On a heat press, one sliding member carries both pivots of the closing linkage, so that turning a screw raises or lowers them together. It runs on a fixed post, 70 mm front to back and 50 mm wide with 6 mm corner radii, whose tube ends 232 mm above its foot. All heights here are from that foot at mid-setting; travel is 6 mm each way. A hinge pin for 10 mm bores crosses 19 mm in front of the post's axis at 86 mm and carries 4.5 kN. Two cheek plates join the front face between 179 and 253 mm. A cap with the screw closes the top at 258 mm. Arm plates swing past on both sides, 30.8 mm from the middle. Pressing lifts the member with 3.4 kN, 341 mm in front of the axis, while the screw holds it 21 mm behind. Yearly need: 2,000.

The off-centre pull tries to tip the sleeve on its post, so length matters most. At 200 mm it overlaps the post by 174 mm at mid-setting, and the tipping moment of 3.4 kN x 362 mm becomes about 7 kN at each end of the overlap. Half the overlap would double that, and the friction with it.

The section is 80 x 60 mm with a 4.7 mm wall, in S235. That leaves 0.3 mm of sliding clearance on each side of the post, and 0.8 mm between the outside and each arm plate. The tube is seamless, because a weld bead inside would foul the post.

The hinge bore sits 28 mm above the lower end. At about 4.5 kN the pin bears on the two walls with 48 MPa. It is reamed to 10 mm after cap and cheeks are welded on, since welding would pull it out of line. The inside stays free of paint and is greased.

CAD program (CadQuery, mm):

```python
"""Sleeve, its lower end on z = 0, which is 58 mm above the post's foot at mid-setting; the front is at -x.

COLUMN_X, COLUMN_TOP and HINGE count from the press's own zero, 341 mm in front of the post's axis and 50 mm below its foot.
"""

import cadquery as cq

PLATE = 5
BORE = 10
COLUMN_X = 341
COLUMN_TOP = 313
SLEEVE, SLEEVE_L = dict(w=80, h=60, wall=4.7, r=6), 200  # seamless and greased
SLEEVE_Z = COLUMN_TOP - PLATE - SLEEVE_L
HINGE = (322, 136)
SLEEVE_HOLE = (HINGE[0] - COLUMN_X, HINGE[1] - SLEEVE_Z)


def box_tube(plane, length, w, h, wall, r):
    tube = cq.Workplane(plane).rect(w, h).extrude(length).edges("|Z").fillet(r)
    bore = (
        cq.Workplane(plane)
        .rect(w - 2 * wall, h - 2 * wall)
        .extrude(length)
        .edges("|Z")
        .fillet(r - wall)
    )
    return tube.cut(bore)


sleeve = box_tube("XY", SLEEVE_L, **SLEEVE)
pin_hole = (
    cq.Workplane("XZ")
    .center(*SLEEVE_HOLE)
    .circle(BORE / 2)
    .extrude(SLEEVE["h"], both=True)
)

result = sleeve.cut(pin_hole)
```
